This hollow shaft takes the drive for a robot's wrist bend from a splined coupling to a mitre gear. Another shaft turns inside it. Distances are from the point where the gear axes cross, backward:

- Mitre gear: seat 30 to 44, bore Ø34 with a flat 16 from the axis, fixed with retaining compound. Its thrust goes back through a loose tube, bore 35, and a 0.5 mm shim to the front bearing.
- Front bearing: 35 × 62 × 14, at 114 to 128.
- Rear bearing: 35 × 72 × 17, at 192 to 209.
- Coupling: 20 teeth, module 1.25, free bore Ø22.5, from 215 to 250. It closes blind.
- Inner shaft: Ø16, in two bearings 12 × 28 × 8 at 30 to 38 and 68 to 76, with a 0.5 mm shim behind them. Retaining compound fixes their outer rings.

Torque is 16 N m, 40 at peak, reversing, at 1,830 rpm. At peak the gear's teeth push the shaft sideways with 1.7 kN at 24, and the inner shaft's own mitre gear adds up to 1.0 kN at 15. Yearly need: 400.

Spline flanks that reverse all day wear, and the bearing seats must be exact. So the shaft is turned from 16MnCr5, its spline hobbed, then case-hardened, and the seats ground.

Both outer bearings press onto Ø35.01 and butt against a collar of Ø42 between them. Ahead of the front bearing the shaft drops to Ø34.8 and then Ø33.97, so bearing, tube and gear slide on from the front in turn. A flat over the last 14 mm drives the gear.

Inside, a bore of Ø28.03 holds the inner shaft's two bearings and ends in a shoulder. Behind it come 5 mm of Ø23, and then an Ø17 bore that clears the Ø16 shaft by 0.5 mm all round.

The spline has a tapered nose to find the coupling. Its neck, Ø21.5 over Ø17, is the weakest section in torsion: 40 N m gives 34 MPa in shear. The front bearing's seat is stressed more: when both gears push the same way, 270 N m bends it to 68 MPa. The steel's core yields at about 600, but the shaft turns under this push, so the bending reverses at every turn. With a tensile strength of 780, the core bears about 390 of that in a smooth bar and about 150 under a pressed ring at a shoulder, which is still twice the 68.

CAD program (build123d, mm):

```python
"""J5 shaft. z = 0 is the tip of the splined nose, 249.5 behind the point where the gear axes cross; z runs forward, to the gear."""

import math
from typing import NamedTuple
from build123d import *

class Turned(NamedTuple):
    """Steps (diameter, up to z) or tapers (diameter, diameter, up to z) from z = 0, outside and inside."""
    outside: list
    inside: list = ()


class Teeth(NamedTuple):
    module: float
    count: int
    start: float = 0
    end: float = 0


def polar(radius, angles, at=(0, 0)):
    return [(at[0] + radius * math.cos(math.radians(a)), at[1] + radius * math.sin(math.radians(a))) for a in angles]


def tip(teeth):
    return teeth.module * (teeth.count + 2)


def splined(axis):
    """The steps of a shaft's splined end: a nose that finds the socket, teeth with a lead, and the hob's run-out."""
    teeth, (nose, neck) = SPLINE[axis], SPLINE_NOSE[axis]
    return [(nose, neck, teeth.start), (neck, tip(teeth), teeth.start + 2), (tip(teeth), teeth.end), (neck, SOCKET_DEPTH)]


EDGE = 0.5  # chamfer on turned edges; the spline's root radii are left out
BOND_GAP = 0.03
BEARING_FIT = 0.01
BACKLASH = 0.06  # of the module, on each gear
SPLINE_PLAY = 0.08  # between the flanks
SHIM = 0.5
GEAR_SEAT, GEAR_FLAT = 14, 16  # a large gear's seat, and its flat from the axis
SOCKET_DEPTH, SPLINE_END = 35, 22
SPLINE = {"J4": Teeth(1.5, 28, 11, SPLINE_END), "J5": Teeth(1.25, 20, 7, SPLINE_END), "J6": Teeth(0.8, 17, 3, SPLINE_END)}
SPLINE_NOSE = {"J4": (35, 38), "J5": (19, 21.5), "J6": (8, 11.4)}  # across its tip, and across the neck
J6_SPREAD = 30  # between the inner shaft's two bearings, which hold it in line against its own overhung mitre gear
J5_SHAFT = Turned([*splined("J5"), (30, 40), (35 + BEARING_FIT, 57.5), (42, 121.5), (35 + BEARING_FIT, 135.5), (34.8, 205.5 - SHIM),
                   (34 - BOND_GAP, 219.5)], [(17, 198 - J6_SPREAD), (23, 203.5 - J6_SPREAD - SHIM), (28 + BOND_GAP, 219.5)])
ADD = Mode.ADD
CUT = Mode.SUBTRACT
ACROSS = {"x": Plane.YZ, "y": Plane.XZ, "z": Plane.XY}


def point(axis, level, at=(0, 0)):
    place = list(at)
    place.insert("xyz".index(axis[-1]), level)
    return Vector(place)


def unit(way):
    return point(way, -1 if way[0] == "-" else 1)


def stand(way, level=0, at=(0, 0), turn=0):
    """The place of a round piece whose own z looks along way."""
    return Plane(point(way, level, at), x_dir=point(way, 0, (1, 0)), z_dir=unit(way)).location * Rot(Z=turn)


def outline(corners):
    """A sketch through corners (u, v) or (u, v, radius)."""
    with BuildSketch(mode=Mode.PRIVATE) as sketch:
        with BuildLine():
            Polyline([c[:2] for c in corners], close=True)
        make_face()
        for u, v, radius in (c for c in corners if len(c) == 3):
            fillet(sketch.vertices().sort_by_distance((u, v, 0))[0], radius)
    return sketch.sketch


def slab(axis, a, b, shape, mode=ADD):
    """A sketch or list of corners, extruded along the axis from a to b."""
    sketch = outline(shape) if isinstance(shape, list) else shape
    return extrude(Pos(point(axis, a)) * (ACROSS[axis] * sketch), b - a, dir=unit(axis), mode=mode)


def block(x0, x1, y0, y1, z0, z1, mode=ADD):
    return add(Solid.make_box(x1 - x0, y1 - y0, z1 - z0, Plane((x0, y0, z0))), mode=mode)


def revolved(profile, angle=360):
    """A profile of (radius, z) turned about z."""
    return Solid.revolve(Face(Wire.make_polygon([(r, 0, z) for r, z in profile])), angle, Axis.Z)


def spun(axis, profile, at=(0, 0), mode=ADD):
    """A profile of (radius, level) turned about the axis."""
    return add(stand(axis, 0, at) * revolved(profile), mode=mode)


def contour(steps, bore=False):
    """The (radius, z) line of a turned outside or bore, with its edges chamfered."""
    sign, line, z = -1 if bore else 1, [], 0
    for k, step in enumerate(steps):
        first, last, end = step[0] / 2, step[-2] / 2, step[-1]
        before = sign * (first - steps[k - 1][-2] / 2) if k else EDGE
        after = sign * (last - steps[k + 1][0] / 2) if k + 1 < len(steps) else EDGE
        a, b = (min(EDGE, max(rise, 0)) if first == last > 0 else 0 for rise in (before, after))
        line += [(first - sign * a, z), (first, z + a), (last, end - b), (last - sign * b, end)]
        z = end
    return [p for k, p in enumerate(line) if not k or math.dist(p, line[k - 1]) > 1e-6]


def turn(shape):
    outside = contour(shape.outside)
    inside = contour(shape.inside or [(0, outside[-1][1])], bore=True)
    return spun("z", outside + inside[::-1])


def flank(teeth, radius, thicker=0.0):
    """Half the angle that an involute tooth of 20 degrees covers at that radius."""
    pitch = teeth.module * teeth.count / 2
    roll = [math.acos(min(1, pitch * math.cos(math.radians(20)) / r)) for r in (pitch, radius)]
    width = teeth.module * (math.pi / 2 - BACKLASH) + thicker
    return math.degrees(width / 2 / pitch + (math.tan(roll[0]) - roll[0]) - (math.tan(roll[1]) - roll[1]))


def tooth_points(teeth, socket=False):
    """For each tooth, the points up one flank and down the other; a socket is the spline that takes these teeth."""
    pitch, m = teeth.module * teeth.count / 2, teeth.module
    root, top = (pitch - 1.1 * m, pitch + 1.15 * m) if socket else (pitch - 1.25 * m, pitch + m)
    start = max(root, pitch * math.cos(math.radians(20)))
    radii = ([root] if start > root + 0.05 else []) + [start, (start + top) / 2, top]
    thicker = SPLINE_PLAY if socket else 0
    return [[polar(r, [360 * k / teeth.count + side * flank(teeth, r, thicker)])[0] for side in (-1, 1) for r in radii[::-side]]
            for k in range(teeth.count)]


def gear_outline(teeth, socket=False):
    edges, points = [], tooth_points(teeth, socket)
    for tooth, following in zip(points, points[1:] + points[:1]):
        n = len(tooth) // 2
        edges += [Edge.make_three_point_arc(*tooth[n - 3:n]), Edge.make_line(*tooth[n - 1:n + 1]),
                  Edge.make_three_point_arc(*tooth[n:n + 3]), Edge.make_line(tooth[-1], following[0])]
        edges += [Edge.make_line(*tooth[:2]), Edge.make_line(*tooth[-2:])] if n > 3 else []
    return Wire(edges)


def hob(teeth):
    slab("z", teeth.start, teeth.end, Face(Wire.make_circle(tip(teeth) / 2 + 1), [gear_outline(teeth)]), CUT)


def length_of(shape):
    return shape.outside[-1][-1]


def end_flat(shape):
    """The flat that drives a large mitre gear."""
    block(GEAR_FLAT, 30, -30, 30, length_of(shape) - GEAR_SEAT, length_of(shape), CUT)


with BuildPart() as shaft:
    turn(J5_SHAFT)
    hob(SPLINE["J5"])
    end_flat(J5_SHAFT)

result = shaft.part
```
